This part closes the rear of a small servo motor and carries its rear bearing and encoder. z runs rearwards from the motor tube's rear face; x and y start at the axis.

- Tube: bore 54 H7; outline 60 square with 11 mm corner recesses; M3 threads at (±27, ±16).
- Bearing 10 × 26 × 8 at z −11 to −3. Its outer ring must slide. A wave washer behind it needs 1.4 and pushes with 40 N. Side load 71 N.
- A 9 mm magnet holder turns on the axis, up to z 7.5.
- Encoder board, 40 across, rests at z 10 on three M2.5 screws, radius 16, at 60, 180 and 300° from the top.
- Rear cap: bore 46, to be centred; its gasket seals on a flat face at z 8; M3 screws at (±16, ±27).
- Windings end at z −20.
- Water jets must stay out at both joints.
- 30,000 a year.

Posts, ribs, rim and screw steps would be slow to mill 30,000 times, so I die-cast the part in A380 and machine only what must be true.

Spigot and bearing seat are turned in one chucking, which keeps the bearing on the tube's axis. The spigot is 5 long. Its groove leaves 0.8 for an O-ring of 1 mm cord, a squeeze of a fifth. The bearing seat is 26.02, so the ring can slide, and its floor at z −1.6 gives the washer its 1.4.

A web 3 thick joins hub and spigot, with six ribs 2.4 thick in front of it. A hole about 17 wide clears the magnet holder.

Behind the web, three cast posts rise to z 10 and are tapped 6 deep. A rim 2.5 high, 45.7 across at its foot, centres the cap. The tube's screw heads sink 3.3 into open steps, which leaves 4.7 of metal under them and the sealing face clear.

The model, in FreeCAD:

```python
"""Rear shield. Here z starts at the motor's front mounting face, so the tube's rear face, the brief's z 0, is at z 106; y points to the top."""

import math
import FreeCAD as App
import Part
from FreeCAD import Vector

FRAME = 60
LOBE_X, LOBE_Y, LOBE_R = 27, 16, 3  # the screw lobes beside the recessed corners
RECESS_R = 5.75
HEAD_SEAT_W = 6.4
HEAD_SEAT_DEPTH = 3.3
HOUSING_END = 106
SHIELD_END = 114
STATOR_SEAT = 54
SPIGOT_L = 5
SPIGOT_PLAY = 0.04
RING_GROOVE_W = 1.4
RING_GROOVE_DEPTH = 0.78
RING_AT = 2.2
STOCK, ROOT_R, DRAFT, LEAD_IN = 0.5, 0.6, 1, 0.5  # machining stock and inside corners of the die castings, usual draft, usual chamfer
M3_CLEAR = 3.4
REAR_BEARING, REAR_BEARING_Z = (10, 26, 8), 95  # 6000
REAR_HUB_START = 93
WAVE_HIGH, SHIELD_WEB, SLIDING_PLAY = 1.4, 3, 0.02
RIBS = 6
ENCODER_Z = 116
ENCODER_POST_R = 16
CAP_D = 50
CAP_WALL = 2
REAR_BEARING_END = REAR_BEARING_Z + REAR_BEARING[2]
WAVE_SEAT = REAR_BEARING_END + WAVE_HIGH
HALF = FRAME / 2
SIDES = (-1, 1)
END_SCREWS = [(a * LOBE_X, b * LOBE_Y) for a in SIDES for b in SIDES]
CAP_SCREWS = [(y, x) for x, y in END_SCREWS]
ENCODER_POSTS = [(ENCODER_POST_R * math.sin(math.radians(a)), ENCODER_POST_R * math.cos(math.radians(a))) for a in (60, 180, 300)]
UP, DOWN = Vector(0, 0, 1), Vector(0, 0, -1)


def rect(level, u, v, r=0, inset=0):
    (u0, u1), (v0, v1) = sorted(u), sorted(v)
    u0, u1, v0, v1 = u0 + inset, u1 - inset, v0 + inset, v1 - inset
    r = r - inset if r else 0
    return outline(level, [(u0, v0, r), (u1, v0, r), (u1, v1, r), (u0, v1, r)])


def drafted_block(level, u, v, depth, taper, r=0):
    """A block that narrows downwards from that level."""
    inset = depth * math.tan(math.radians(taper))
    return Part.makeLoft([rect(level, u, v, r), rect(level - depth, u, v, r, inset)], True, True)


def drafted_disc(level, centre, r, height, taper, way=UP):
    return Part.makeCone(r, r - height * math.tan(math.radians(taper)), height, Vector(*centre, level), way)


def holes(level, centres, d, depth, way=UP):
    return [Part.makeCylinder(d / 2, depth, Vector(x, y, level), way) for x, y in centres]


def outline(level, corners):
    """A closed wire with square corners [(x, y, radius), ...]."""
    points = [Vector(x, y, level) for x, y, r in corners]
    bends = []
    for i, (x, y, r) in enumerate(corners):
        p = points[i]
        back = (points[i - 1] - p).normalize()
        ahead = (points[(i + 1) % len(points)] - p).normalize()
        bends.append((p + back * r, p + (back + ahead) * (r * (1 - math.sqrt(0.5))), p + ahead * r))
    edges = []
    for i, (start, middle, end) in enumerate(bends):
        if corners[i][2]:
            edges.append(Part.Arc(start, middle, end).toShape())
        edges.append(Part.LineSegment(end, bends[(i + 1) % len(bends)][0]).toShape())
    return Part.Wire(edges)


def revolved(corners):
    """A half section [(r, z), ...] revolved about Z."""
    points = [Vector(r, 0, z) for r, z in corners]
    return Part.Face(Part.makePolygon(points + points[:1])).revolve(Vector(0, 0, 0), UP, 360)


def circles_at(piece, level):
    return [e for e in piece.Edges if isinstance(e.Curve, Part.Circle) and abs(e.CenterOfMass.z - level) < 0.01]


def around(middle, size):
    return middle - size / 2, middle + size / 2


def body_section(level, inset=0):
    """The motor's square with its corners recessed for the mounting bolts."""
    side, notch = HALF - inset, LOBE_Y + LOBE_R - inset
    quarter = [(side, notch, LOBE_R - inset), (notch, notch, RECESS_R + inset), (notch, side, LOBE_R - inset)]
    corners = []
    for _ in range(4):
        corners += quarter
        quarter = [(-y, x, r) for x, y, r in quarter]
    return outline(level, corners)


def drafted_body(start, end):
    """The two sections between which a cast or moulded length of the body is lofted."""
    return [body_section(start), body_section(end, (end - start) * math.tan(math.radians(DRAFT)))]


def spigot_profile(bore, face, way):
    """A spigot from its shoulder to its lead-in, with the O-ring's groove; way is the sign of z in which it points."""
    r, root = (bore - SPIGOT_PLAY) / 2, (bore - SPIGOT_PLAY) / 2 - RING_GROOVE_DEPTH
    near, far = around(RING_AT, RING_GROOVE_W)
    steps = [(r, 0), (r, near), (root, near), (root, far), (r, far), (r, SPIGOT_L - LEAD_IN), (r - LEAD_IN, SPIGOT_L)]
    return [(radius, face + way * along) for radius, along in steps]


REAR_SEAT = [((REAR_BEARING[1] + SLIDING_PLAY) / 2 + LEAD_IN, REAR_HUB_START), ((REAR_BEARING[1] + SLIDING_PLAY) / 2, REAR_HUB_START + LEAD_IN), ((REAR_BEARING[1] + SLIDING_PLAY) / 2, WAVE_SEAT), (8, WAVE_SEAT)]


def shield_casting():
    parting, spigot_end, web = HOUSING_END - STOCK, HOUSING_END - SPIGOT_L, WAVE_SEAT + SHIELD_WEB
    seat, lip = REAR_BEARING[1] / 2 - STOCK, CAP_D / 2 - CAP_WALL - 0.15
    casting = Part.makeLoft(drafted_body(parting, SHIELD_END), True, True)
    casting = casting.fuse(drafted_disc(parting, (0, 0), STATOR_SEAT / 2 + STOCK, parting - spigot_end, 2, DOWN)).removeSplitter()
    casting = casting.cut(revolved([(0, spigot_end), (24.5, spigot_end), (24.2, WAVE_SEAT), (0, WAVE_SEAT)]))
    casting = casting.fuse(revolved([(0, REAR_HUB_START), (15.8, REAR_HUB_START), (16.2, WAVE_SEAT), (0, WAVE_SEAT)])).removeSplitter()  # bearing hub
    casting = casting.makeFillet(ROOT_R, circles_at(casting, WAVE_SEAT))
    rib = drafted_block(WAVE_SEAT, (15, 25.5), around(0, 2.4), 3, 2)
    for k in range(RIBS):
        casting = casting.fuse(rib.rotated(Vector(0, 0, 0), UP, 360 / RIBS * k)).removeSplitter()
    casting = casting.fuse(drafted_disc(SHIELD_END, (0, 0), lip, 2.5, 3)).removeSplitter()  # centres the cap
    casting = casting.cut(revolved([(0, web), (lip - 2.1, web), (lip - 1.6, SHIELD_END + 2.5), (0, SHIELD_END + 2.5)]))
    casting = casting.multiFuse([drafted_disc(web, post, 2.9, ENCODER_Z - web, 2) for post in ENCODER_POSTS]).removeSplitter()
    casting = casting.makeFillet(ROOT_R, circles_at(casting, web))
    casting = casting.cut(revolved([(0, REAR_HUB_START), (seat + 0.2, REAR_HUB_START), (seat - 0.2, WAVE_SEAT - STOCK), (8.5, WAVE_SEAT - STOCK), (8.3, web), (0, web)]))
    for x, y in END_SCREWS:  # steps for the screw heads
        spans = [(c - math.copysign(HEAD_SEAT_W / 2 + 0.15, c), c + math.copysign(10, c)) for c in (x, y)]
        casting = casting.cut(drafted_block(SHIELD_END, *spans, HEAD_SEAT_DEPTH, 2, HEAD_SEAT_W / 2))
    return casting


POST_TAP_DEPTH = 6

spigot = spigot_profile(STATOR_SEAT, HOUSING_END, -1)
shield = shield_casting()
shield = shield.cut(revolved([*spigot, (FRAME, spigot[-1][1]), (FRAME, HOUSING_END)]))
shield = shield.cut(revolved([*REAR_SEAT, (8, REAR_HUB_START)]))
shield = shield.cut(holes(HOUSING_END, END_SCREWS, M3_CLEAR, SHIELD_END - HOUSING_END))
shield = shield.cut(holes(HOUSING_END, CAP_SCREWS, 3, SHIELD_END - HOUSING_END))
shield = shield.cut(holes(ENCODER_Z, ENCODER_POSTS, 2.5, POST_TAP_DEPTH, DOWN))
shield = shield.cut(holes(ENCODER_Z, ENCODER_POSTS, 2.05, POST_TAP_DEPTH + 1.5, DOWN))

result = shield.removeSplitter()
Part.show(result)
```
